Three levers in the breaker's mechanism pivot between the same two cheeks, and I want one hub for all of them. That is 1,200 a year.

The cheeks' inner faces are 74 apart, and a pin of 7.94 crosses them, loose in holes of 8 through both cheeks, which are 3 thick, and held by a clip at each end. From the middle plane, one user is a pawl 4 thick, centred 14 off. Another is a flag lever 2 thick, 22 off. The third is a pair of breaker levers 4 thick, 34 off on each side. All are steel, permanently joined to the hub, and will be bored to suit it.

The pawl's tip is 40 from the axis and may lean no more than 0.1 mm sideways. The breaker levers are the heaviest load: about 5 kN on the pivot in a fault, shared between the two. Grease only, and no loose spacers.

A hub as long as the gap does without spacers: 73.4 between cheeks 74 apart, so 0.3 free at each end. The length also keeps the levers square. With 0.06 of play on the pin, the pawl's tip can lean 0.06 x 40 / 73 = 0.03 mm. The pin has the same play in the cheeks, 80 apart over their outer faces, which adds 0.06 x 40 / 80 = 0.03. Together that is 0.06 mm, inside the 0.1 allowed.

I start from 12 mm bright bar, drilled and ground to 11.94 outside, which leaves a wall of 2 round the 8 bore. The breaker levers sit near the ends, close to the cheeks, so their 2.5 kN each goes almost straight into the pin and hardly bends the hub.

S355 welds without preheat. Welding pulls the bore out of round, so it is reamed to 8 afterwards. Both ends are chamfered 0.3, and the hub is zinc plated with its lever.

The model, in OpenSCAD:

```openscad
// Lever hub.

$fn = 96;

SHEET = 3;
PLAY = 0.06;
MECH_W = 80;
HUB_D = 12;
HUB_L = MECH_W - 2 * SHEET - 0.6;
BORE = 8;
EDGE = 0.3;

// A tube along z, centred on the origin; edge chamfers both outer ends.
module tube(d, l, bore, edge) {
    r = d / 2;
    h = l / 2;
    rotate_extrude()
        polygon([
            [bore / 2, -h],
            [r - edge, -h],
            [r, -h + edge],
            [r, h - edge],
            [r - edge, h],
            [bore / 2, h]
        ]);
}

rotate([-90, 0, 0])
    tube(HUB_D - PLAY, HUB_L, BORE, EDGE);
```
